- Top end of a spring strut that holds a kickstand's leg up or down. It passes the spring's push to the housing while the strut rocks.
- Datum: centre of a spherical cup, radius 3.55 mm, in the housing's roof. The face round the cup, 9 mm across, is 1.5 mm above the datum; the roof beyond is 3.2 mm above, but to one side, along the axis of rocking, it slopes down to 0.6 mm above at 8 mm out.
- The strut rocks 8° one way and 15° the other.
- Spring: 17 mm outside, 11.4 inside; its ground end bears 1.5 mm below the datum.
- A flat steel tongue, 4.8 x 1.5 mm, slides in this part for alignment. Its tip moves between 0.9 and 5.7 mm below the datum. The tongue's wider stem comes up to 12.4 mm below.
- Force: up to 440 N, 20,000 folds, greased.
- Yearly need: 200,000.

Everything here is round about one axis, so I cold head it in C10C with a hollow shank, and zinc plate it.

A ball of 3.5 mm radius sits in the cup. At 440 N the pressure over the 31 mm² that the cup covers is about 14 MPa, so soft steel will do with grease.

The spring bears on a 16 mm flange. Its top slopes down toward the rim, because a flat one, rocked 15°, would pass the low side of the roof by only about 0.1 mm. A 10.8 mm pilot centres the spring's last coil, then tapers to an 8 mm shank so that the spring slips on easily.

The tongue measures 5.03 mm corner to corner, so the bore is 5.2 mm. It runs right up to the level of the ball's centre, where the tongue's tip still has 0.9 mm to spare. The shank ends 11.5 mm down, clear of the stem by the same amount.

The part in CadQuery (millimetres):

```python
"""Spring cap."""

import math

import cadquery as cq

PIP_D = 9
STEM_WIDTH = 10.8
BALL_R, CAP_D, CAP_T, CAP_RIM, CAP_PILOT, CAP_SHANK_D, CAP_LENGTH, CAP_BORE = 3.5, 16, 1.5, 0.9, 2.5, 8, 11.5, 5.2


def cap_body():
    # The cap's profile from the floor of its bore to the foot of its ball
    bore, shank, pilot = CAP_BORE / 2, CAP_SHANK_D / 2, STEM_WIDTH / 2
    return [(0, 0), (bore, 0), (bore, -CAP_LENGTH), (shank, -CAP_LENGTH), (shank, -CAP_T - 2 * CAP_PILOT), (pilot, -CAP_T - CAP_PILOT), (pilot, -CAP_T),
            (CAP_D / 2, -CAP_T), (CAP_D / 2, CAP_RIM - CAP_T), (PIP_D / 2, 0), (BALL_R, 0)]


# Its flange and pilot seat the spring, its ball rocks in the housing's cup
cap = (
    cq.Workplane("XZ")
    .moveTo(BALL_R, 0)
    .threePointArc((BALL_R * math.sqrt(0.5), BALL_R * math.sqrt(0.5)), (0, BALL_R))
    .polyline(cap_body(), includeCurrent=True)
    .close()
    .revolve(360, (0, 0, 0), (0, 1, 0))
)

result = cap
```
